- Closes the cell bay in the back of a cordless handset, and completes its rounded outline.
- Datum: x from the centreline, y up from the handset's lower end, depth from its flat back.
- Deck under the cover: 8 mm deep, 1.8 mm thick. Slots 2 x 15.4 mm at x = ±17, upper ends at y = 28.7 and 58.2; a 2 x 2 mm hole centred 10.9 mm above each.
- The shell's shoulder stops the cover at y = 72.
- Two AAA cells, 10.3 mm across, nearest side 3.05 mm deep. A 1.5 mm foam pad keeps them from rattling.
- A thumb opens it without tools, at no more than 20 N, again and again.
- 500,000 a year.

The cover must open by thumb yet stay shut in a pocket, so it slides. Four hooks drop through the slots and travel 12 mm up behind the deck until the cover meets the shoulder. A detent on each arm then clicks into its hole.

ABS is springy enough. An arm is 1.6 mm wide, 1.7 mm high and 10.6 mm long to the top of the detent's holding ramp, and lifts 0.45 mm. That strains it by about 1% and takes 3 x 2200 x 0.655 x 0.45 / 10.6³ = 1.6 N. Four arms, on 45° ramps with friction of 0.3, open at about 12 N, besides the pad's friction.

The wall is 2 mm, which leaves 1.05 mm for the pad and squeezes it by 30%. Ribs tie the hooks to the wall. Six grooves, 0.5 mm deep, give the thumb its grip. Slides in the mould form the gaps under the arms.

CAD program (FreeCAD, mm):

```python
"""Battery cover. x and y run as in the brief; z runs into the handset, with its flat back at z = -20."""

from math import atan2, comb, cos, radians, sin, sqrt, tan
import FreeCAD as App
import Part
from FreeCAD import Vector

WALL = 2
RIB_DRAFT = 0.6
WIDTH, LENGTH, FOOT_R, HEAD_R, HEAD_ARC = 49, 155, 9, 13, 95
BACK = -20
BACK_ROWS = [(0, 0, 0), (0.3, -11, 3), (1.5, BACK, 35), (10, BACK, 90)]  # control rows: inset, z, slope
DECK = -12
DECK_T = 1.8
COVER_Y = 72
LATCHES, LATCH_T, LATCH_STEM, LATCH_ARM = [(x, y) for x in (-17, 17) for y in (28.5, 58)], 1.6, 3, 12
LATCH_H, LATCH_PLAY, DETENT = 1.7, 0.15, 0.6  # the detents hold on ramps of 45 degrees
GRIP_Y, GRIP, GRIP_PITCH, GRIP_GROOVES = 61, (20, 1.5, 0.5), 2.4, 6  # thumb grip on the cover


def plan(inset=0, wall=0):
    """The handset's outline, drawn in toward the back and again by a wall."""
    step = inset + wall
    x, y0, y1, arc = WIDTH / 2 - step, step, LENGTH - step, HEAD_ARC - step
    foot, head = FOOT_R - 0.6 * inset - wall, HEAD_R - 0.8 * inset - wall

    # centre of the right head corner, and where it meets the head arc
    arc_y = y1 - arc
    head_x = x - head
    head_y = arc_y + sqrt((arc - head) ** 2 - head_x**2)
    angle = atan2(head_y - arc_y, head_x)
    meet_x, meet_y = arc * cos(angle), arc_y + arc * sin(angle)

    # middles of the right corners
    foot_mx, foot_my = x - foot + foot * cos(radians(45)), y0 + foot - foot * sin(radians(45))
    head_mx, head_my = head_x + head * cos(angle / 2), head_y + head * sin(angle / 2)

    return Part.Wire([
        Part.LineSegment(Vector(foot - x, y0, 0), Vector(x - foot, y0, 0)).toShape(),
        Part.Arc(Vector(x - foot, y0, 0), Vector(foot_mx, foot_my, 0), Vector(x, y0 + foot, 0)).toShape(),
        Part.LineSegment(Vector(x, y0 + foot, 0), Vector(x, head_y, 0)).toShape(),
        Part.Arc(Vector(x, head_y, 0), Vector(head_mx, head_my, 0), Vector(meet_x, meet_y, 0)).toShape(),
        Part.Arc(Vector(meet_x, meet_y, 0), Vector(0, y1, 0), Vector(-meet_x, meet_y, 0)).toShape(),
        Part.Arc(Vector(-meet_x, meet_y, 0), Vector(-head_mx, head_my, 0), Vector(-x, head_y, 0)).toShape(),
        Part.LineSegment(Vector(-x, head_y, 0), Vector(-x, y0 + foot, 0)).toShape(),
        Part.Arc(Vector(-x, y0 + foot, 0), Vector(-foot_mx, foot_my, 0), Vector(foot - x, y0, 0)).toShape(),
    ])


def blend(rows, wall, count=12):
    """Rows along the Bezier curve of the control rows; each slope becomes the wall's step inward and along z."""
    n = len(rows) - 1
    for t in (k / count for k in range(count + 1)):
        *sizes, slope = [sum(comb(n, k) * t**k * (1 - t) ** (n - k) * v for k, v in enumerate(column)) for column in zip(*rows)]
        yield (*sizes, wall * cos(radians(slope)), wall * sin(radians(slope)))


def back_body(wall=0):
    """The handset's rounded back, or the room that a wall leaves in it."""
    sections = [plan(inset, h).translated(Vector(0, 0, z + v)) for inset, z, h, v in blend(BACK_ROWS, wall)]
    return Part.makeLoft(sections, True, False, False, 8)


def prism(points, x, width):
    """A closed outline of (y, z) points, extruded along x by the width and centred on x."""
    corners = [Vector(x - width / 2, y, z) for y, z in points]
    return Part.Face(Part.makePolygon(corners + corners[:1])).extrude(Vector(width, 0, 0))


def bay():
    """The part of the back that the battery cover takes."""
    return prism([(-5, DECK), (-5, DECK - 10), (COVER_Y + 0.3, DECK - 10), (COVER_Y, DECK)], 0, 2 * WIDTH)


under = DECK + DECK_T + LATCH_PLAY
top = under + LATCH_H

# ribs under the latches
rib_x, rib_y, rib_h = (LATCH_T + 0.15) / 2, (LATCH_ARM + LATCH_STEM + 0.15) / 2, DECK - BACK
draft = rib_h * tan(radians(RIB_DRAFT))
rib = Part.makeWedge(
    -rib_x, 0, -rib_y, draft - rib_y, draft - rib_x,
    rib_x, rib_h, rib_y, rib_y - draft, rib_x - draft,
).rotated(Vector(0, 0, 0), Vector(1, 0, 0), 90)
rib_room = back_body(WALL / 2)
ribs = [
    rib.translated(Vector(x, y + (LATCH_ARM - LATCH_STEM) / 2, BACK)).common(rib_room)
    for x, y in LATCHES
]
cover = back_body().cut(back_body(WALL)).common(bay()).multiFuse(ribs)

for x, y in LATCHES:
    outline = [
        (-LATCH_STEM, DECK), (0, DECK), (0, under), (LATCH_ARM - 2, under),
        (LATCH_ARM - 2 + DETENT, under - DETENT), (LATCH_ARM - 1.1, under - DETENT),
        (LATCH_ARM, under + 0.1), (LATCH_ARM, top), (-LATCH_STEM, top),
    ]
    latch = prism([(y + dy, z) for dy, z in outline], x, LATCH_T)
    cover = cover.fuse(latch)

# one groove: a tapered bar with half a cone at each end
length, width, depth = GRIP
r0 = width / 2
r1 = r0 - depth * tan(radians(20))
straight = length - width
end = Part.makeCone(r0, r1, depth, Vector(0, 0, 0), Vector(0, 0, 1), 180)
groove = prism([(-r0, 0), (r0, 0), (r1, depth), (-r1, depth)], 0, straight).multiFuse([
    end.rotated(Vector(0, 0, 0), Vector(0, 0, 1), -90).translated(Vector(straight / 2, 0, 0)),
    end.rotated(Vector(0, 0, 0), Vector(0, 0, 1), 90).translated(Vector(-straight / 2, 0, 0)),
]).removeSplitter()

for i in range(GRIP_GROOVES):
    y = GRIP_Y + (i - (GRIP_GROOVES - 1) / 2) * GRIP_PITCH
    cover = cover.cut(groove.translated(Vector(0, y, BACK)))

result = cover
Part.show(result)
```
